Two of these in every toy join neighbouring AA cells at the ends of a battery bay, plus to minus, at up to 0.95 A; that makes 200,000 a year. Taking the bay's floor midway between the two cells as datum, the cells lie 7.3 mm above the floor and 7.45 mm to either side, and the contact stands in a slot 0.54 mm wide and 25.73 mm long that widens slightly toward its open top, with a 3.8 × 1 mm hole through the 1.5 mm floor, 6 mm off the middle. The bay's end wall stands 1.1 mm in front of the contact and is open over the middle 23.7 mm of the slot's length: a plus pip must reach the contact and a reversed cell must not, while the minus side carries a coil spring of 3.8 mm bore.

A flat plate with all its features in one pressing suits this number. It is 0.46 mm mild steel, blanked, dimpled and nickel plated, so that it conducts, takes solder and doesn't rust.

The plate is 25.6 mm long and 12.5 mm high and drops freely into the slot. Small barbs near the top measure 25.98 mm and bite into the plastic, which places it. A 3.2 mm tag passes through the floor and is bent over by 60 degrees behind it, so changing cells can't lift the contact.

Two dimples stand 0.5 mm proud, one opposite each cell. On the plus side the dimple is still 0.6 mm behind the end wall. A pip that projects 1 mm reaches it, but the flat end of a reversed cell rests on the wall and stays off.

The same dimple on the minus side is 3.6 mm across at its foot and centres the spring, which is soldered on. With both alike, one plate serves both ends of the bay: the spring goes on the tag's side at one end and on the other side at the other.

The model, in build123d:

```python
"""Bridge contact. Origin: on the bay's floor, midway between the two cells, at the plate's back; y rises from the floor and z points to the cells.
The tag is drawn as it is bent in the bay. The plate is pressed with it straight, so that it passes through the floor."""

import math
from build123d import *

DRAFT = 0.7
CELL_Y = 23.3
CELL_PITCH = 14.9
BAY_Y = 16
CONTACT_T = 0.46
CONTACT_W = 11
CONTACT_H = 12.5
CONTACT_TAG = (3.2, 5.5)
TAG_BEND, TAG_ROOT, BRIDGE_TAG = 60, 1.1, 6  # each tag is bent over behind the bay's floor: angle, start of the bend, and place on a bridge
DIMPLE_D, DIMPLE_H = 2.6, 0.5  # it reaches the shortest pip of an LR6 cell, but not a reversed cell, and centres a spring
CONTACT_HOLE = (1, -3.9)  # for a wire, only in a contact for a single cell: diameter, and place on the tag; a bridge has none


def tan(degrees):
    return math.tan(math.radians(degrees))


TOP = Plane.XY
FRONT = Plane.XZ


def mirrored(outline):
    return [(-p[0], *p[1:]) for p in outline[::-1]]


def box(u0, u1, v0, v1, radius=0):
    return [(u0, v0, radius), (u1, v0, radius), (u1, v1, radius), (u0, v1, radius)]


def contour(outline, grow=0.0):
    """The closed wire through an outline's corners, rounded where they give a radius, and moved outward by grow."""
    points = [Vector(p[0], p[1]) for p in outline]
    way = math.copysign(1, sum(a.cross(b).Z for a, b in zip(points, points[1:] + points[:1])))
    corners = []
    for k, p in enumerate(points):
        before, after = p - points[k - 1], points[(k + 1) % len(points)] - p
        a, b = before.normalized(), after.normalized()
        turn = math.atan2(a.cross(b).Z, a.dot(b))
        corner = p + (a + b).cross(Vector(0, 0, way)) * (grow / (1 + a.dot(b)))
        radius, lead = outline[k][2] if len(outline[k]) > 2 else 0, abs(math.tan(turn / 2))
        if radius:
            radius = max(min(radius, 0.45 * min(before.length, after.length) / lead) + grow * way * math.copysign(1, turn), 0.1)
            corners.append((corner - a * radius * lead, corner + (b - a).normalized() * radius * (1 / math.cos(turn / 2) - 1), corner + b * radius * lead))
        else:
            corners.append((corner,))
    edges = []
    for corner, following in zip(corners, corners[1:] + corners[:1]):
        if len(corner) > 1:
            edges.append(Edge.make_three_point_arc(*corner))
        edges.append(Edge.make_line(corner[-1], following[0]))
    return Wire(edges)


def pad(plane, outline, start, end, draft=DRAFT, true=None, grow=0.0):
    """An outline extruded between two heights over a plane. It narrows toward end by its draft, and has its true size at start, or at the height true."""
    true, way = start if true is None else true, math.copysign(1, end - start)
    first, last = (plane.offset(h) * contour(outline, grow - tan(draft) * (h - true) * way) for h in (start, end))
    return Solid.make_loft([first, last], ruled=True) if draft else Solid.extrude(Face(first), plane.z_dir * (end - start))


def turned(profile, plane=TOP):
    """A profile (along, radius) revolved about a plane's normal."""
    sketch = Plane(plane.origin, x_dir=plane.z_dir, z_dir=plane.z_dir.cross(plane.x_dir))
    return Solid.revolve(Face(sketch * contour(profile)), 360, Axis(plane.origin, plane.z_dir))


def standing(plane, at, start, end):
    return Plane(plane.from_local_coords((*at, start)), x_dir=plane.x_dir * 0.6 + plane.y_dir * 0.8, z_dir=plane.z_dir * math.copysign(1, end - start))


def tag_place(span):
    return BRIDGE_TAG if span else 0


def contact_outline(span):
    """A plate that slides down a slot of the bay. Its barbs place it, and its tag passes through the floor."""
    half, x, (width, length) = (span + CONTACT_W) / 2, tag_place(span), CONTACT_TAG
    right = [(half - 0.5, 0), (half - 0.15, 0.8), (half - 0.15, 7), (half + 0.04, 9), (half - 0.15, 9.3), (half - 0.15, CONTACT_H, 0.6)]
    return [(x - width / 2, 0), (x - width / 2, -length, 0.6), (x + width / 2, -length, 0.6), (x + width / 2, 0), *right, *mirrored(right)]


def dimples(span):
    return [(x, CELL_Y - BAY_Y) for x in sorted({-span / 2, span / 2})]


def contact_blank(span):
    dimple = [(0, 0), (0, DIMPLE_D / 2 + DIMPLE_H), (DIMPLE_H, DIMPLE_D / 2), (DIMPLE_H, 0)]
    with BuildPart() as contact:
        add(pad(TOP, contact_outline(span), 0, CONTACT_T, 0))
        for at in dimples(span):
            add(turned(dimple, standing(TOP, at, CONTACT_T, 5)))
            add(turned(dimple, standing(TOP, at, 0, 5)), mode=Mode.SUBTRACT)
        if not span:
            with Locations((0, CONTACT_HOLE[1])):
                Hole(CONTACT_HOLE[0] / 2)
    return contact.part


span = CELL_PITCH

blank, allowance = contact_blank(span), math.radians(TAG_BEND) * 1.5 * CONTACT_T
axis = Axis((0, -TAG_ROOT, 2 * CONTACT_T), (-1, 0, 0))
with BuildPart() as contact:
    add(blank & pad(TOP, box(-20, 20, -TAG_ROOT, 20), -1, 2, 0))
    with BuildSketch(FRONT.offset(TAG_ROOT)):
        with Locations((tag_place(span), CONTACT_T / 2)):
            Rectangle(CONTACT_TAG[0], CONTACT_T)
    revolve(axis=axis, revolution_arc=TAG_BEND)
    add((Pos(0, allowance) * (blank & pad(TOP, box(-20, 20, -20, -TAG_ROOT - allowance), -1, 2, 0))).rotate(axis, TAG_BEND))

result = contact.part
```
